Each front motor pod of a drone shows a red light forward and downward. A board with white LEDs sits inside; this part gives the colour and closes the pod's lower front corner.

Datum: the lamp screw's axis at the pod's inner floor; x forward, z up.

- The corner opening runs from x = 8.8 to the pod's front face, which leans back from x = 15.8 at the opening's top to 15.6 at the underside. It is 28 mm wide and reaches from z = -2, the pod's underside, to z = 7.
- The LED board spans x = -4 to 13 and is 25 mm wide and 1.6 thick. It must rest on this part at z = 4.
- One M3 screw comes up through the pod's floor, this part and the board to a nut. There is no other fixing.
- Stones, rain, sun and crop spray.
- 2,000 a year in red.

Light has to leave through two faces, so the lens is a corner: a front pane and a bottom pane, each about 2 mm thick. Red polycarbonate stands stones better than acrylic. Sun turns plain grades yellow and brittle, so it must be a UV-stabilised one. Solvents in some crop sprays craze polycarbonate under strain; a lens screwed down in its pod has yet to be tried with the sprays in use. Injection moulding gives clear faces and colours the light without a filter.

The lens is 27.6 mm wide in the 28 mm opening. With the draft of lens and pod it is 0.1 mm short at the front and 0.7 mm at the back, so it slides in from the front and sits just inside the pod's front face.

A tab 10 mm wide and 1.6 mm thick runs back over the pod's floor to the screw. A boss on it brings the board to 4 mm. One screw thus clamps pod, lens and board, and the panes need no hooks or holes.

The tab lies one wall higher than the bottom pane, so the mould's parting is stepped. Tab and pane overlap by only 1.5 mm, which is the part's weak spot; once the screw is tight, the pod's floor supports the tab, but the overlap itself lies beyond the floor's edge.

CAD program (build123d, mm):

```python
"""Red lens. A corner pane with a tab that the lamp board's screw holds on the pod's floor.
The program's origin lies 30 mm behind the brief's datum and 15 mm above it."""

import math
from build123d import *

CUT = Mode.SUBTRACT
CLEAR3 = 3.4


def oblong(x0, x1, y0, y1, r=0):
    return [(x0, y0, r), (x1, y0, r), (x1, y1, r), (x0, y1, r)]


POD_H = 17
POD_L = 46
POD_WALL = 2
LAMP_SCREW_X = 30
LENS_W, LENS_H, LENS_BACK = 28, 9, 39
LAMP_X = (26, 43)
LAMP_Z = -11
LENS_TAB = 5


def outline(points, inset=0, z=0):
    """A closed wire through corners (x, y) or (x, y, radius), moved inward by inset."""
    spots = [Vector(p[0], p[1], z) for p in points]
    hand = math.copysign(1, sum(a.cross(b).Z for a, b in zip(spots, spots[1:] + spots[:1])))
    corners = []
    for k, (p, spot) in enumerate(zip(points, spots)):
        come, go = (spot - spots[k - 1]).normalized(), (spots[(k + 1) % len(spots)] - spot).normalized()
        turn = math.atan2(come.cross(go).Z, come.dot(go))
        tip = spot + Vector(0, 0, hand).cross(come + go) * (inset / (1 + math.cos(turn)))
        r = max(p[2] - inset * math.copysign(1, turn * hand), 0.4) if len(p) > 2 and p[2] else 0
        run = r * math.tan(abs(turn) / 2)
        corners.append((tip - come * run, tip + (go - come).normalized() * (r / math.cos(turn / 2) - r) if r else None, tip + go * run))
    edges = []
    for (a, middle, b), following in zip(corners, corners[1:] + corners[:1]):
        edges += [Edge.make_three_point_arc(a, middle, b)] if middle is not None else []
        edges += [Edge.make_line(b, following[0])] if (following[0] - b).length > 1e-6 else []
    return Wire(edges)


def tangent(degrees):
    return math.tan(math.radians(degrees))


def prism(points, z0, z1, inset=0, draft=0):
    """An outline raised from z0 to z1; with draft it narrows on the way."""
    if not draft:
        return Solid.extrude(Face(outline(points, inset, z0)), (0, 0, z1 - z0))
    return Solid.make_loft([outline(points, inset, z0), outline(points, inset + abs(z1 - z0) * tangent(draft), z1)], ruled=True)


def rod(d, start, end, draft=0):
    """A round bar from one point to another; with draft it narrows on the way."""
    start, way = Vector(start), Vector(end) - Vector(start)
    place = Plane(start, z_dir=way)
    return Solid.make_cone(d / 2, d / 2 - way.length * tangent(draft), way.length, place) if draft else Solid.make_cylinder(d / 2, way.length, place)


def pins(d, z0, z1, spots=((0, 0),), draft=0):
    return [rod(d, (x, y, z0), (x, y, z1), draft) for x, y in spots]


LENS_ROOM = prism(oblong(LENS_BACK - 5, POD_L - 2.3, -LENS_W / 2 - 5, LENS_W / 2 + 5), 0, POD_WALL - POD_H, 0, 1.5)

floor, front, half = POD_WALL - POD_H, POD_L - 0.3, LENS_W / 2 - 0.2
with BuildPart() as lens:
    add(prism(oblong(LENS_BACK + 0.3, front, -half, half, 0.6), LENS_H - POD_H - 0.1, -POD_H, 0, 1.5))
    add(LENS_ROOM, mode=CUT)
    add(prism(oblong(LAMP_X[0], LENS_BACK + 2, -LENS_TAB, LENS_TAB, 1), floor, floor + 1.6))
    add(pins(7, floor, LAMP_Z, [(LAMP_SCREW_X, 0)], 1))
    add(pins(CLEAR3, floor, LAMP_Z, [(LAMP_SCREW_X, 0)]), mode=CUT)

result = lens.part
```
